Kitchen staff undo this knob every night, with wet hands and no tools, to lift the turntable off a rice ball machine. Datum: the centre of the table's top, with z up, in mm.

A shaft in the middle ends in an M6 thread from z -30 to -23. Round it stands a hub of 20 mm diameter, and beyond that two 5 mm pins at radius 22.2; both end at z -32. The knob must press on the table's cup floor at z -37, between hub and pins. The cup has a radius of 27, and above it is a recess of radius 48.2, 4 deep. Nothing may stand above the table's surface, where rice gets swept off. The pins turn the table, so the knob only holds it down. It is washed in hot water. We need 2,400 a year.

Since nothing may stand up, the grip has to go down. The knob has a finger well 46 mm across and 11 deep, with a 4.8 mm bar across it to turn by. Its rim closes the recess, and its top lies 0.3 mm below the table's.

It is moulded in HDPE, which washes easily. Threads in HDPE would wear out under nightly use, so a stainless M6 insert, 8 mm long, is melted into a boss under the well. It covers all 7 mm of the shaft's thread. Its hole is 8 mm wide, since common M6 inserts want about that, and 7 would be too narrow; we buy an insert made for an 8 mm hole. The boss is 15 mm across, which leaves a wall of over 3 mm round the insert.

A round skirt reaches down to the cup's floor. Its outside radius of 17.4 mm clears the pins, which begin at 19.7, and its inside of about 14.5 clears the hub. The rim's underside stays 0.7 mm above the recess, so all the clamping goes through the skirt, straight onto the table's seat. Most walls are about 3 mm, but the finger bar is solid, 4.8 mm thick at its foot and 4 at its top. Shallow sinks are likely there, and in the well's floor over the skirt and the boss; they touch no fit.

The bar runs into the well's wall at both ends. Left square, the ends would poke up to 0.9 mm out of the well's underside, near z -12, so they are trimmed to a cone that stays inside the wall. A shorter bar would clear the underside too, but would leave a slit at each end of its top.

The part in build123d (millimetres):

```python
"""Table knob. Screws onto the table shaft; its skirt clamps the table's cup to its seat."""

import math
from build123d import *

WALL = 3  # walls of knob and table
THIN = 2.5  # under the rim, the well's outside lies this far beyond its mouth
DRAFT = 1
FOOT_H = 10
TABLE_TOP = 117
TABLE_T = 3.5
CENTRE_R, KNOB_TOP, FINGER_R, FINGER_DEEP = 48, -0.3, 23, 11  # the knob that clamps the table
CUP_R, KNOB_SKIRT, KNOB_INSERT, KNOB_SEAT = 27, 17.4, (6, 8), 86
TABLE_DRIVER = [(54, 4), (20, 8)]
PLATE_T = 2.5
FLOOR_TOP = FOOT_H + PLATE_T
BEARING_W = 5
BEARING_LIP = 1.1
K5 = 0.007
TABLE_SHAFT = [(8 + K5, 5), (11.98, 35.6), (14, 2), (12 + K5, 5), (11.98, 16.8), (9.98, 12), (4.6, 2), (6, 7)]
SHAFT_FOOT = FLOOR_TOP + BEARING_LIP - BEARING_W
TABLE_SEAT = SHAFT_FOOT + sum(length for _, length in TABLE_SHAFT[:5])


def span(steps, count=None):
    return sum(length for _, length in steps[:count])


def level(z):
    return Plane.XY.offset(z)


def outline(plane, corners):
    """A face through corners (u, v), or (u, v, radius) where they are rounded."""
    with BuildSketch(plane) as face:
        Polygon(*[c[:2] for c in corners], align=None)
        for radius in {c[2] for c in corners if len(c) > 2}:
            fillet([v for v in face.vertices() if any(c[2:] == (radius,) and math.dist(c[:2], (v.X, v.Y)) < 1e-4 for c in corners)], radius)
    return face.sketch


def oblong(plane, u0, u1, v0, v1, radius=0):
    return outline(plane, [(u, v, radius) if radius else (u, v) for u, v in ((u0, v0), (u1, v0), (u1, v1), (u0, v1))])


def discs(plane, d, *centres):
    with BuildSketch(plane) as face:
        with Locations(*(centres or [(0, 0)])):
            Circle(d / 2)
    return face.sketch


def drafted(sketch, amount, angle=DRAFT, edge=0, mode=Mode.ADD):
    """Extrudes with walls that lean in by angle, and rounds the far edges."""
    solids = []
    for face in sketch.faces():
        way = face.normal_at() * math.copysign(1, amount)
        with BuildPart() as prism:
            extrude(face, amount=abs(amount), dir=way)
            ends = prism.faces().sort_by(Axis(face.center(), way))
            draft(ends[1:-1], Plane(face.center(), z_dir=way), angle)
            if edge:
                fillet(prism.faces().sort_by(Axis(face.center(), way))[-1].edges(), edge)
        solids.append(prism.part)
    add(solids, mode=mode)


def cut(sketch, amount):
    extrude(sketch, amount=amount, mode=Mode.SUBTRACT)


def spun(corners, mode=Mode.ADD):
    """Revolves corners (radius, z) about z."""
    revolve(outline(Plane.XZ, corners), Axis.Z, mode=mode)


def table_well(inset=0):
    """Outline (radius, z) of the recess and the cup under the knob, from the top inward."""
    floor, ledge = TABLE_SEAT + span(TABLE_DRIVER, 1) + WALL - TABLE_TOP - inset, -WALL - 1 - inset
    return [(CENTRE_R + 0.3 + inset, -inset * TABLE_T / WALL), (CENTRE_R + 0.2 + inset, ledge), (CUP_R + inset, ledge, 4 - inset), (CUP_R - 0.6 + inset, floor, 1 + inset), (TABLE_DRIVER[1][0] / 2 + 0.1, floor)]


top, well, foot, boss, (d, length) = KNOB_TOP, -FINGER_DEEP - WALL, table_well()[-1][1], KNOB_SEAT - TABLE_TOP, KNOB_INSERT
with BuildPart() as knob:
    spun([(0, -FINGER_DEEP), (FINGER_R - 3, -FINGER_DEEP, 4), (FINGER_R, top, 1), (CENTRE_R - 0.3, top, 0.8), (CENTRE_R - 0.2, top - WALL), (FINGER_R + THIN, top - WALL), (FINGER_R - 0.5, well, 5), (0, well)])
    with BuildPart():  # finger bar, whose ends stop inside the well's wall
        drafted(oblong(level(-FINGER_DEEP - 1), -FINGER_R - 0.5, FINGER_R + 0.5, -2.4, 2.4), FINGER_DEEP + 0.2, 2, edge=1.2)
        spun([(0, -FINGER_DEEP - 1), (FINGER_R - 1, -FINGER_DEEP - 1), (FINGER_R + 1, top), (0, top)], Mode.INTERSECT)
    spun([(KNOB_SKIRT - WALL, well + 1), (KNOB_SKIRT, well + 1), (KNOB_SKIRT - 0.3, foot), (KNOB_SKIRT - WALL + 0.3, foot)])
    drafted(discs(level(well), 2 * d + 3), boss - well)
    cut(discs(level(boss), d + 2), length)  # for the heat-set insert
    drafted(discs(level(boss + length), d + 0.6), well - boss - length, mode=Mode.SUBTRACT)

result = knob.part
```
